A spraying drone's flight controller must be shielded from the motors' electrical noise and from their shaking, about 25 Hz from the rotors and 50 Hz from the blades with a full tank, and 19 and 37 Hz with an empty one. This part is the lower box round its 56 × 92 mm board. From the centre of the underside, the board's M3 screws lie at ±23 and ±41 mm. They come down through a lid whose posts press on the board, and end in this part. Parts stand up to 4 mm below the board and 10 mm above it. Four gel bushes, tuned to 15 Hz under 60 g each, carry the box at ±16 and ±58 mm; each grips a 3 mm thick edge with a 7.5 mm waist. Splashes reach it. 20,000 a year.

Metal all round screens the board and spreads its heat, and at 20,000 a year a thin aluminium box is best die-cast, in A380. Only holes and threads are machined.

The body is about 65 × 101 mm and 22 mm high, with a 2.5 mm floor. Four corner pads hold the board 8 mm up, which leaves 5.5 mm beneath it, and over 12 mm remain above. The pads are tapped M3, so the lid's screws clamp lid, board and case in one go. The rim ends 0.3 mm below the lid, so that the posts bear first. Sealant fills this gap against splashes, and threadlocker on the screws closes the tapped holes, which run through the floor.

At each end the base runs out into a flange exactly 3 mm thick, with 7.5 mm holes for the bushes. They sit outside the walls, where their screws can be reached with the box closed.

At 15 Hz the bushes pass roughly 1 / ((50 / 15)² - 1) = 10 % of the blades' shaking with a full tank. At 25 Hz about half still comes through. With the tank empty the sprayer weighs 50 kg instead of 90, and the rotors slow to about 25 × √(50 / 90) = 18.6 Hz. That is so near 15 Hz that the bushes magnify it, by up to 1 / ((18.6 / 15)² - 1) = 1.9 times, and they pass 19 % of the blades' 37 Hz. So with an empty tank these bushes fail to shield the board from the rotors, and softer ones must replace them. Tuned to 11 Hz under 60 g, they would pass 1 / ((18.6 / 11)² - 1) = 54 %. They would sag about 2 mm instead of 1, so they need thicker gel, but they can grip the same 3 mm edge. The propellers need good balance too, and the shaking at the board must be measured with an empty tank before the bushes are settled.

The part in build123d (millimetres):

```python
"""Avionics case."""

import math
from collections import namedtuple
from build123d import *

ADD = Mode.ADD
CUT = Mode.SUBTRACT
Z = Vector(0, 0, 1)
SIDES = (1, -1)
TAP_DRILL = {3: 2.5, 4: 3.3, 5: 4.2, 6: 5, 8: 6.8}
AVIONICS_SIZE = (64, 100, 22)
AVIONICS_EAR = (16, 58)
GEL_HOLE = 7.5
FLIGHT_SCREW = (23, 41)
FLIGHT_Z = 8
Bore = namedtuple("Bore", "at along d depth thread reamed", defaults=(0, False))


def corners(a, b):
    return [(i * a, j * b) for i in SIDES for j in SIDES]


def outline(points, plane=Plane.XY, r=0, inset=0):
    if sum(a[0] * b[1] - b[0] * a[1] for a, b in zip(points, [*points[1:], points[0]])) < 0:
        points = points[::-1]
    with BuildSketch(plane) as sketch:
        Polygon(*points, align=None)
        if inset:
            offset(amount=-inset, kind=Kind.INTERSECTION)
        if r:
            fillet(sketch.vertices(), r)
    return sketch.sketch


def panel(width, height, r=0, at=(0, 0), plane=Plane.XY, turn=0):
    with BuildSketch(plane) as sketch:
        with Locations(at):
            if 2 * r >= max(width, height):
                Circle(r)
            elif 2 * r >= height:
                SlotOverall(width, height, rotation=turn)
            elif r:
                RectangleRounded(width, height, r, rotation=turn)
            else:
                Rectangle(width, height, rotation=turn)
    return sketch.sketch


def level(z):
    return Plane.XY.offset(z)


def rise(sketch, height, angle=0, mode=ADD):
    """Extrudes a sketch, backward for a negative height; it narrows by the draft angle on its way."""
    face = sketch.face()
    pull = face.normal_at() * math.copysign(1, height)
    with BuildPart() as prism:
        extrude(face, height)
        if angle:
            draft([f for f in prism.faces() if abs(f.normal_at().dot(pull)) < 0.5], Plane(face.center(), z_dir=pull), angle)
    add(prism.part, mode=mode)


def turned(profile, plane=Plane.XY, mode=ADD, r=0):
    """Revolves a profile of (radius, height) about the plane's normal."""
    revolve(outline(profile, Plane(plane.origin, plane.x_dir, -plane.y_dir), r), Axis(plane.origin, plane.z_dir), mode=mode)


def drill(bores):
    """Drilled holes with their points; a thread is drawn plain at its major diameter."""
    for b in bores:
        r = (TAP_DRILL[b.d] if b.thread else b.d) / 2
        mouth = [(b.d / 2, 0), (b.d / 2, b.thread), (r, b.thread)] if b.thread else [(r, 0)]
        turned([(0, 0), *mouth, (r, b.depth), (0, b.depth + 0.6 * r)], Plane(Vector(b.at), z_dir=Vector(b.along)), CUT)


AVIONICS_BORES = [Bore((x, y, FLIGHT_Z), -Z, 3, 11, 9.2) for x, y in corners(*FLIGHT_SCREW)] + [Bore((x, y, 3), -Z, GEL_HOLE, 5) for x, y in corners(*AVIONICS_EAR)]
machined = True

wide, long, high = AVIONICS_SIZE
with BuildPart() as part:
    rise(panel(wide + 1, long + 1, 4), high - 0.3, 1.2)
    rise(panel(2 * AVIONICS_EAR[0] + 14, 2 * AVIONICS_EAR[1] + 14, 6), 3, 3)
    rise(panel(wide - 4, long - 4, 2.5, plane=level(high)), 2.5 - high, 2.2, CUT)
    for x, y in corners(FLIGHT_SCREW[0] + 2, FLIGHT_SCREW[1] + 2):
        rise(panel(11.5, 11.5, 3, (x, y), level(2)), FLIGHT_Z - 2, 3)
    if machined:
        drill(AVIONICS_BORES)

result = part.part
```
